The first segment of a robot finger, the same for all four fingers. Points are (y, z) in mm from the knuckle axis: y to the back, z along the finger.
- Knuckle: a carrier 12 wide holds a 4 mm pivot, 16.6 long. The segment turns 80° toward the palm.
- Middle joint at (−1.5, 36.5): pivot 4 × 13.2. The next segment measures 9.9 over its bushes and folds 83° toward the palm.
- Both pivots have a screw head on each end, 5.4 across and 1.1 thick.
- Drive: a link with an eye 3 wide pulls toward the wrist with up to 1,070 N, on a hardened pin, 2.5 × 14, at (−4, 11.8).
- Inside, a second link, 4 wide, runs from (2.6, 3.8) to (−5.3, 38.9), with a 3.8 mm spring behind it.
- Neighbouring fingers are 21.4 apart at the knuckle.
- Hook load 75 N at z = 21.
- 8,000 a year.

With two linkages inside, the segment has to be a hollow shell. At 8,000 a year I die-cast it in A380 over a slide drawn from the knuckle end, and machine only the fits and screw seats.

It is 19 mm wide at the knuckle, which leaves about 2 mm to the next finger and sinks the screw heads flush. The palm side is open at both ends, for the drive link below and the folding next segment above.

The pull of 1,070 N is the hard load. Two lugs under the arch hold the drive pin close beside the link's eye. Each takes 535 N on 2.5 × 3.3 mm, or 65 MPa. They run on as ribs, so that the slide can draw. The pin's fit is light, because the wall round it is only 1.35 mm.

The outer end is a fork, milled to 10.0 mm between its faces, so the next segment has 0.05 mm of play on each side. A shallow trough in the back wall gives the spring room.

The part in FreeCAD (millimetres):

```python
"""Finger inner segment."""

import math
import FreeCAD as App
import Part
from FreeCAD import Vector

LEAD_IN = 0.3  # the chamfer on a pin's end and at the mouth of its hole
PIVOT_D = 4
BUSH_PROUD, SIDE_PLAY, FORK_STOCK = 0.15, 0.05, 0.35  # a tongue's bushes stand proud of it, and take the side loads on the milled faces of its fork
HEAD_SEAT_D = 5.9
MID_JOINT = (-1.5, 36.5)
DRIVE_PIN = (-4, 11.8)
DRIVE_PIN_D = 2.5
DRIVE_PIN_X = -6.4
PIN_LUG_GAP = 2.5
PIN_LUG_R = 2.6
DRIVE_PRESS, PIN_MOUTH_D, PIN_MOUTH_X = 0.01, 2.6, 5.8  # a light press for the die casting; toward the mouth, where the wall runs out, the hole clears the pin
SPRING_TROUGH = (8, 7.65, 3)  # in the inner segment's back wall: diameter, its floor at the knuckle, draft
TONGUE = 4.8
MID_FORK, MID_FORK_Z, LIP_HALF = TONGUE + BUSH_PROUD + SIDE_PLAY, 33.4, 5.2  # the fork is milled from its end down to there; below, its cast lips stand back
KNUCKLE_SEAT, MID_SEAT = 8.3, 6.6  # where the screws' heads bear
INNER_ROWS = [(-6, 9.7, -7.8, 8.8, 0.5, 3.1), (0, 9.5, -7.8, 8.7, 0.5, 3.1), (14, 8.7, -7.7, 8.3, 0.5, 2.8), (22, 8.3, -6.6, 7.9, 0.5, 2.8), (32, 7.8, -6.3, 7.5, 0.5, 2.9), (43, 7.3, -6.2, 7.1, 0.5, 2.9)]
INNER_SIDE = [(-4.4, -4.3, 4.3), (3.2, -4.3, 3), (6, 0.2, 2), (12, 1.4), (12, 33), (6.4, 36, 3), (4, 41.2, 4), (-5.8, 41.2, 4.2), (-6.1, 30), (-12, 26), (-12, 17.5), (-5.2, 9.1, 9)]
INNER_ROOM = [(-7, 6.3, -6.4, 7.3, 1.1), (8, 6.1, -6.2, 7, 1.1), (12, 5.55, -5.1, 6.7, 1.4), (MID_FORK_Z - 0.2, LIP_HALF + 0.1, -4.85, 6.2, 1.6),
              (MID_FORK_Z + 0.5, MID_FORK - FORK_STOCK + 0.1, -4.8, 6.1, 1.1), (44, MID_FORK - FORK_STOCK, -4.7, 5.9, 1.1)]  # z, half width, front, back, corner
ARCH_Z, THROAT_Z, NOTCH_Z = 14.5, 27, 32.4


def run_lengths(points):
    """The distance run at each point, from the first."""
    run = [0]
    for a, b in zip(points, points[1:]):
        run.append(run[-1] + math.hypot(b[0] - a[0], b[1] - a[1]))
    return run


def last_before(keys, s):
    """The index of the last key that is not past s."""
    return sum(key <= s for key in keys) - 1


def along(rows, s, keys):
    """The row at s, on curves through the rows that never overshoot them."""
    rates = [[(v - u) / (q - p) for u, v in zip(a, b)] for a, b, p, q in zip(rows, rows[1:], keys, keys[1:])]
    slopes = [rates[0], *([2 * p * q / (p + q) if p * q > 0 else 0 for p, q in zip(a, b)] for a, b in zip(rates, rates[1:])), rates[-1]]
    k = min(last_before(keys, s), len(rows) - 2)
    h = keys[k + 1] - keys[k]
    t = (s - keys[k]) / h
    return [(1 + 2 * t) * (1 - t) ** 2 * a + t * (1 - t) ** 2 * h * p + t * t * (3 - 2 * t) * b + t * t * (t - 1) * h * q for a, b, p, q in zip(rows[k], rows[k + 1], slopes[k], slopes[k + 1])]


def half_oval(half, high, n, count):
    """Evenly spaced points on half a superellipse, as fractions of its half width and height."""
    turns = [k * math.pi / 600 for k in range(601)]
    fine = [(math.copysign(abs(math.cos(t)) ** (2 / n), math.cos(t)), math.sin(t) ** (2 / n) if 0 < k < 600 else 0) for k, t in enumerate(turns)]
    run = run_lengths([(u * half, v * high) for u, v in fine])
    points = [fine[0]]
    for k in range(1, count):
        s = run[-1] * k / count
        i = last_before(run, s)
        t = (s - run[i]) / (run[i + 1] - run[i])
        points.append(tuple(a + (b - a) * t for a, b in zip(fine[i], fine[i + 1])))
    return points + [fine[-1]]


def limb(rows, count=26):
    """A smooth solid along z through rows (z, half width, front, back, widest line, fullness)."""
    keys = run_lengths(rows)
    wires = []
    for k in range(count):
        z, half, front, back, mid, n = along(rows, keys[-1] * k / (count - 1), keys)
        oval = half_oval(half, 0.9 * half, n, 12)[:-1]
        points = [Vector(half * u, mid + (back - mid) * v, z) for u, v in oval]
        points += [Vector(-half * u, mid + (front - mid) * v, z) for u, v in oval]
        curve = Part.BSplineCurve()
        curve.interpolate(Points=points[18:] + points[:18], PeriodicFlag=True, Parameters=[float(i) for i in range(25)])
        wires.append(Part.Wire([curve.toShape()]))
    return Part.makeLoft(wires, True, False, False, 8)


def outline(*corners):
    """A flat face through corners (u, v) or (u, v, radius)."""
    ends = []
    for k, c in enumerate(corners):
        at, before, after = (Vector(*p[:2]) for p in (c, corners[k - 1], corners[(k + 1) % len(corners)]))
        a, b = (before - at).normalize(), (after - at).normalize()
        half = a.getAngle(b) / 2
        r = c[2] if len(c) > 2 else 0
        reach = r / math.tan(half)
        middle = at + (a + b).normalize() * (r / math.sin(half) - r)
        ends.append((at + a * reach, middle, at + b * reach, r))
    edges = []
    for k, (start, middle, end, r) in enumerate(ends):
        last = ends[k - 1][2]
        if (start - last).Length > 1e-6:
            edges.append(Part.LineSegment(last, start).toShape())
        if r:
            edges.append(Part.Arc(start, middle, end).toShape())
    return Part.Face(Part.Wire(edges))


def grown(corners, by):
    """The corners of a counterclockwise outline, with its sides moved out."""
    moved = []
    for k, c in enumerate(corners):
        at, before, after = (Vector(*p[:2]) for p in (c, corners[k - 1], corners[(k + 1) % len(corners)]))
        a, b = (at - before).normalize(), (after - at).normalize()
        step = by / (1 + a.dot(b))
        moved.append((at.x + (a.y + b.y) * step, at.y - (a.x + b.x) * step, *(r + by for r in c[2:])))
    return moved


def across(face, half):
    """A side view (y, z), drawn out along x to both sides."""
    side = face.rotated(Vector(0, 0, 0), Vector(1, 1, 1), 120)
    return side.translated(Vector(-half, 0, 0)).extrude(Vector(2 * half, 0, 0))


def front_view(shape, y):
    """A flat shape stood up as a front view (x, z) at y."""
    return shape.rotated(Vector(0, 0, 0), Vector(1, 0, 0), 90).translated(Vector(0, y, 0))


def through(face, y0, y1):
    """A front view (x, z), drawn out along y."""
    return front_view(face, y0).extrude(Vector(0, y1 - y0, 0))


def seam_to_palm(shape, at):
    """Turns a round shape along x so that its seam lies where the wall is lowest."""
    return shape.rotated(Vector(0, *at), Vector(1, 0, 0), 75)


def rod(d, x0, x1, at):
    return seam_to_palm(Part.makeCylinder(d / 2, x1 - x0, Vector(x0, *at), Vector(1, 0, 0)), at)


def led_in(d, at, half):
    """A cross hole with a lead-in at x = half, and room for the countersink before it."""
    sink = Part.makeCone(d / 2 - 0.1, d / 2 + LEAD_IN + 1, LEAD_IN + 1.1, Vector(half - LEAD_IN - 0.1, *at), Vector(1, 0, 0))
    return rod(d, -12, 12, at).fuse(seam_to_palm(sink, at))


def oblong(u0, u1, v0, v1, r):
    return outline((u0, v0, r), (u1, v0, r), (u1, v1, r), (u0, v1, r))


def pin_lugs():
    """The drive pin's two lugs. They run on as ribs, so that the slide draws."""
    front, back, end = DRIVE_PIN[0] - PIN_LUG_R, DRIVE_PIN[0] + PIN_LUG_R, DRIVE_PIN[1] - PIN_LUG_R
    side = across(outline((front, end, PIN_LUG_R - 0.1), (back, end, PIN_LUG_R - 0.1), (back + 0.4, 50), (front, 50)), 8)
    return side.cut(through(outline((-PIN_LUG_GAP, 5), (PIN_LUG_GAP, 5), (PIN_LUG_GAP - 0.4, 55), (0.4 - PIN_LUG_GAP, 55)), -12, 12)).Solids


def spring_trough():
    """The spring swings back into it when the finger is half closed."""
    d, floor, draft = SPRING_TROUGH
    trough = Part.makeCylinder(d / 2, 32, Vector(0, 0, -6))
    return trough.rotated(Vector(0, 0, 0), Vector(1, 0, 0), draft).translated(Vector(0, floor - d / 2, 0))


def inner_room():
    """The room inside, with the arch that opens it to the palm, around the lugs."""
    room = Part.makeLoft([oblong(-half, half, front, back, r).OuterWire.translated(Vector(0, 0, z)) for z, half, front, back, r in INNER_ROOM], True, True)
    arch = through(oblong(-5.9, 5.9, -20, ARCH_Z, 5.2), -12, -3)
    return room.fuse([spring_trough(), arch]).cut(pin_lugs())


def fork_window(*floor):
    """Seen from the palm or the back: the corners of a window that opens into the fork as it is cast."""
    side = [(LIP_HALF, MID_FORK_Z - 0.1), (MID_FORK - FORK_STOCK - 0.1, MID_FORK_Z + 0.6), (MID_FORK - FORK_STOCK - 0.1, 60)]
    return [*floor, *side, *((-x, z) for x, z in reversed(side))]


def make_inner_segment(machined=True):
    segment = limb(INNER_ROWS, 14).common(across(outline(*INNER_SIDE), 12))
    segment = segment.cut(inner_room())

    throat = fork_window((-LIP_HALF, THROAT_Z, 3.6), (LIP_HALF, THROAT_Z, 3.6))
    wide_throat = grown(throat, 8 * math.tan(math.radians(1)))
    segment = segment.cut(Part.makeLoft([front_view(outline(*throat).OuterWire, -1), front_view(outline(*wide_throat).OuterWire, -9)], True, True))

    notch = fork_window((-LIP_HALF, NOTCH_Z - 0.8, 0.9), (0, NOTCH_Z + 1.4, 6), (LIP_HALF, NOTCH_Z - 0.8, 0.9))
    segment = segment.cut(through(outline(*notch), 3, 12))

    if machined:
        segment = segment.cut(Part.makeBox(2 * MID_FORK, 24, 60 - MID_FORK_Z, Vector(-MID_FORK, -12, MID_FORK_Z)))
        for at, seat in (((0, 0), KNUCKLE_SEAT), (MID_JOINT, MID_SEAT)):
            segment = segment.cut([led_in(PIVOT_D, at, seat), rod(HEAD_SEAT_D, -seat - 4, -seat, at), rod(HEAD_SEAT_D, seat, seat + 4, at)])
        segment = segment.cut([rod(d, x, x + 20, DRIVE_PIN) for d, x in ((DRIVE_PIN_D - DRIVE_PRESS, DRIVE_PIN_X - 0.2), (PIN_MOUTH_D, PIN_MOUTH_X))])
    return segment.removeSplitter()


result = make_inner_segment()
Part.show(result)
```
